A servo motor's front bearing, 30 × 62 × 16, sits in a bracket and must not slide back when the shaft is pushed with 196 N. Design what holds its outer ring.

Take the bearing's rear face as z = 0, z rearward. Three M4 screws come through the bracket from the front on a 70 circle, 120° apart, and end at z 4; each is tightened to 0.8 N m. The bracket's own end is 0.15 ahead of the bearing's face. The bearing's seal lies inside 52 diameter and must not be touched. During assembly the finished rotor, 40 in diameter, passes through this piece. The frame's bore round it is 83, and the potted winding starts at z 5. It is dry inside, up to 95 °C. Yearly need: 6,000.

The screws arrive from the front, and M4 nuts behind, 3.2 high, would leave at most 1.8 of the 5 mm before the winding for the plate, so the piece must carry the threads itself. I make it a flat ring in S355, blanked and pierced, then drilled, tapped and zinc plated.

It is 4 thick. That gives nearly six turns of M4 thread, brings the screw ends flush, and leaves 1 mm to the winding. The hole is 56: the rotor passes, the bearing's seal is clear, and the plate still bears on the outer ring from 56 out to its edge.

A plain 72 ring would let the threads break out at the rim. Three lobes of 4.5 radius carry metal 2.5 beyond each thread and still clear the frame by 2. At 0.8 N m a screw pulls about 0.8 / (0.2 × 0.004) = 1,000 N, so three hold 3 kN against 196 N.

CAD program (CadQuery, mm):

```python
"""Bearing retainer."""

import math
import cadquery as cq

RETAINER_CIRCLE = 70
RETAINER_T, RETAINER_OD, RETAINER_ID, RETAINER_LOBE = 4, 72, 56, 4.5


def polar(radius, angle):
    return radius * math.cos(math.radians(angle)), radius * math.sin(math.radians(angle))


RETAINER_SCREWS = [polar(RETAINER_CIRCLE / 2, 90 + 120 * k) for k in range(3)]


def is_lobe_corner(edge):
    c = edge.Center()
    return abs(math.hypot(c.x, c.y) - RETAINER_OD / 2) < 0.01 and abs(c.y) > 0.01


lobes = cq.Workplane("XY").pushPoints(RETAINER_SCREWS).circle(RETAINER_LOBE).extrude(RETAINER_T)

retainer = (
    cq.Workplane("XY")
    .circle(RETAINER_OD / 2)
    .extrude(RETAINER_T)
    .union(lobes)
    .edges("|Z")
    .filter(is_lobe_corner)
    .fillet(3)
)

retainer = (
    retainer.faces(">Z")
    .workplane(origin=(0, 0, 0))
    .hole(RETAINER_ID)
    .pushPoints(RETAINER_SCREWS)
    .hole(4)  # M4
)

result = retainer
```
